Rain, dust and ice reach the ring-shaped gap between a fixed housing and the plate that turns in it. Close that gap for a drive that stands outdoors for years.

Heights are from the floor of the housing's seat:
- Seat: 330 mm bore, 8.5 mm deep to the rim. At its floor a groove goes 1.2 mm further out and is 3.2 mm high.
- Plate: 314 mm across from height 2 to height 11.5, turning at 0.05 rpm in both directions.
- The array's frame passes over everything at height 12.
- Fitted after the plate, from above, by hand and without screws.
- Old grease must be able to leave. Water must not stand on it.
- IP55, -40 to +60 °C; 5,000 a year.

With no screws allowed, the seal holds itself. A barb 3 mm high snaps into the groove and hooks in by 1 mm, and the body is 0.5 mm larger in radius than the seat, so it stays pressed against it.

The seat thereby squeezes the whole ring in by 0.5 mm. If only the body were larger, the barb would hook in by only 0.5 mm and the lips would press 0.5 mm harder. So barb and lips are moulded 0.5 mm further out as well, at 333 and 313.6 mm across.

Two lips lean up against the plate's edge, at about 5.5 and 10 mm height, each pressed back by up to 0.7 mm. The space between them holds grease as a second barrier. Because they lean upward, spent grease can push past from below. The top falls 1.9 mm from the lip to the rim, so rain runs outward, and its highest point is 10.4 mm as moulded. Pressed back, the upper lip also swings up: by 1.3 mm at most, which keeps it below 11.7 mm and clear of the frame at 12 mm. With the lips 0.5 mm further in it would be as much as 1.9 mm, which could bring it against the frame.

Nitrile stands the grease and is compression moulded. Plain nitrile cracks in ozone and sunlight, so it must be a black grade with ozone protection. Each lip ends in a small flat, so the mould parts away from the sealing edge. Cold stiffness is to be tested.

The part in CadQuery (millimetres):

```python
"""Outer seal. Its barb snaps into the rim. Two lips lean up against the top plate's edge, with grease between them: rain runs off outward, and spent grease gets out."""

import cadquery as cq

PLATE_R = 157
SEAL_R, SEAL_H = 165, 8.5
LIP_PRESS = 1
SEAT_PRESS = 0.5  # the seat squeezes the whole ring in by this, so barb and lips are moulded as much further out
BARB = 1
BARB_H = 3

SEAL_W = SEAL_R - PLATE_R
OUTER_SEAL = [[(PLATE_R + r, z) for r, z in side] for side in (
    [(SEAT_PRESS - 0.7 * LIP_PRESS, SEAL_H + 1.3), (SEAT_PRESS - 0.5 * LIP_PRESS, SEAL_H + 1.9), (SEAL_W + SEAT_PRESS, SEAL_H), (SEAL_W + SEAT_PRESS, BARB_H), (SEAL_W + SEAT_PRESS + BARB, BARB_H)],
    [(4.5, 6.5), (5.5, 6.2), (5.5, 3.6), (4.5, 3.4), (SEAT_PRESS - 0.5 * LIP_PRESS, 5.8), (SEAT_PRESS - 0.7 * LIP_PRESS, 5.2), (5, 0), (7.7, 0), (SEAL_W + SEAT_PRESS + BARB, BARB_H - 1)])]

seal = (
    cq.Workplane("XZ")
    .polyline(OUTER_SEAL[0] + OUTER_SEAL[1][::-1])
    .close()
    .revolve(360, (0, 0, 0), (0, 1, 0))
)

result = seal
```
